Under a fixed tray, a small air cylinder pushes a brass slide that steps a ratchet. This part holds the cylinder and guides the slide.

Datum: cylinder axis, 12.5 mm below the tray; y = 0 at the slide's pawl pivot when drawn back, y positive towards the cylinder.
- Slide: 15.9 wide, 10.9 high, centred on the axis, y −12 to 16. Corners R3.2. It moves 6.8 towards −y.
- Both ends of travel need hard stops, the forward one adjustable.
- Cylinder: M8×1 nose, 12 long, with a 4 mm lock nut; its ports must be aimed.
- Tray: M4 clearance holes at (0, −17), (0, 2); 3.03 reamed holes at (−9, −19), (10, 11).
- Keeper plate below: M3 at (8, −27.5), (±8, 21).
- Fixed 4 mm hardened pin at (−7, −27.5), reaching 26.4 below the tray.
- Room: x −15 to 23.
- Push 27 N; 60 a year.

Cylinder, slide and stops must stay in line, so one block holds them all. It is milled from aluminium 6061-T6, 26 × 59 × 18 mm, and anodised.

The slide runs in a channel 16 mm wide, 11 mm deep and 39 mm long, open at the bottom so the slide goes in from below before the keeper closes it. That gives 0.1 mm play both ways. The R3 corners suit a 6 mm cutter and clear the slide's R3.2.

The 7 mm roof carries the two M4 threads, and two pressed 3 mm dowels fix the position under the tray. The end walls are 10 mm thick. The rear one takes the M8×1 nose and is the hard stop for the drawn-back slide; the front one takes an M4 stop screw on the cylinder's axis, so the push meets the stop squarely.

The hardened pin presses into a 3.98 mm hole from below, beside the keeper's M3 threads.

The part in FreeCAD (millimetres):

```python
"""Index frame.

x and y are the brief's; z = 0 is the top face, against the tray, so the cylinder axis lies at z = -12.5.
"""

from math import radians, tan

import FreeCAD as App
import Part
from FreeCAD import Vector

PITCH = {3: 0.5, 4: 0.7, 5: 0.8, 6: 1, 8: 1.25}
DOWEL_D = 3
PRESS = 0.02
DECK_Z = 5  # this and the heights down to INDEX_Z are the whole machine's; the part uses only INDEX_Z - BOSS_Z
TRAY_Z = DECK_Z + 105
BOSS_H = 4
BOSS_Z = TRAY_Z - BOSS_H
INDEX_Z = DECK_Z + 88.5
FRAME_W, FRAME_H, FRAME_FRONT, FRAME_BACK, FRAME_ROOF = 26, 18, -33, 26, 7
CHANNEL_W, CHANNEL_FRONT, CHANNEL_R = 16, -23, 3
FRAME_SCREWS, FRAME_DOWELS = [(0, -17), (0, 2)], [(-9, -19), (10, 11)]
GIB_SCREWS = [(8, -27.5), (-8, 21), (8, 21)]
CARRIER_BACK = 16
CATCH_X = -7
CATCH_Y = -27.5
CATCH_D = 4
INDEX_NOSE_D = 8
GIB_TAP = (3, 7, 8.5)
FRAME_DOWEL_DEPTH = 5
CATCH_DEPTH = 10
UP, DOWN = App.Rotation(), App.Rotation(Vector(1, 0, 0), 180)
FORWARD, BACKWARD = App.Rotation(Vector(1, 0, 0), 90), App.Rotation(Vector(1, 0, 0), -90)  # z to -y, z to +y


def sink(places, *steps):
    """A hole at each place, given as (diameter, depth) steps along its -z."""
    pieces = []
    for (d0, z0), (d1, z1) in zip(steps, steps[1:]):
        if z0 == z1:
            continue
        base = Vector(0, 0, -z1)
        if d0 == d1:
            pieces.append(Part.makeCylinder(d0 / 2, z1 - z0, base))
        else:
            pieces.append(Part.makeCone(d1 / 2, d0 / 2, z1 - z0, base))
    return [piece.transformed(place.toMatrix()) for place in places for piece in pieces]


def point(d):
    """Length of a 118 degree drill's point."""
    return d / 2 / tan(radians(59))


def drilled(places, d, depth, lead=0):
    return sink(places, (d + 2 * lead, 0), (d, lead), (d, depth), (0, depth + point(d)))


def bored(places, d, depth):
    return sink(places, (d, 0), (d, depth))


def tapped(places, d, depth, drill_depth):
    core = d - PITCH[d]
    return sink(places, (d, 0), (d, depth), (core, depth), (core, drill_depth), (0, drill_depth + point(core)))


def on(points, z, way=UP):
    return [App.Placement(Vector(x, y, z), way) for x, y in points]


def across(points, y, way):
    return [App.Placement(Vector(x, y, z), way) for x, z in points]


def slab(width, y0, y1, z0, z1):
    return Part.makeBox(width, y1 - y0, z1 - z0, Vector(-width / 2, y0, z0))


def channel():
    block = slab(CHANNEL_W, CHANNEL_FRONT, CARRIER_BACK, -FRAME_H, -FRAME_ROOF)
    corners = [e for e in block.Edges if e.BoundBox.ZLength > 1]
    return block.makeFillet(CHANNEL_R, corners)


part = slab(FRAME_W, FRAME_FRONT, FRAME_BACK, -FRAME_H, 0)
part = part.cut(channel())
part = part.cut(bored(across([(0, INDEX_Z - BOSS_Z)], FRAME_BACK, BACKWARD), INDEX_NOSE_D, FRAME_BACK - CARRIER_BACK + 2.5))  # M8x1
part = part.cut(bored(across([(0, INDEX_Z - BOSS_Z)], FRAME_FRONT, FORWARD), 4, CHANNEL_FRONT - FRAME_FRONT + 1))  # M4 stop screw
part = part.cut(bored(on(FRAME_SCREWS, 0), 4, FRAME_ROOF))  # M4
part = part.cut(drilled(on(FRAME_DOWELS, 0), DOWEL_D - PRESS, FRAME_DOWEL_DEPTH, 0.3))
part = part.cut(tapped(on(GIB_SCREWS, -FRAME_H, DOWN), *GIB_TAP))
part = part.cut(drilled(on([(CATCH_X, CATCH_Y)], -FRAME_H, DOWN), CATCH_D - PRESS, CATCH_DEPTH, 0.3))

result = part.removeSplitter()
Part.show(result)
```
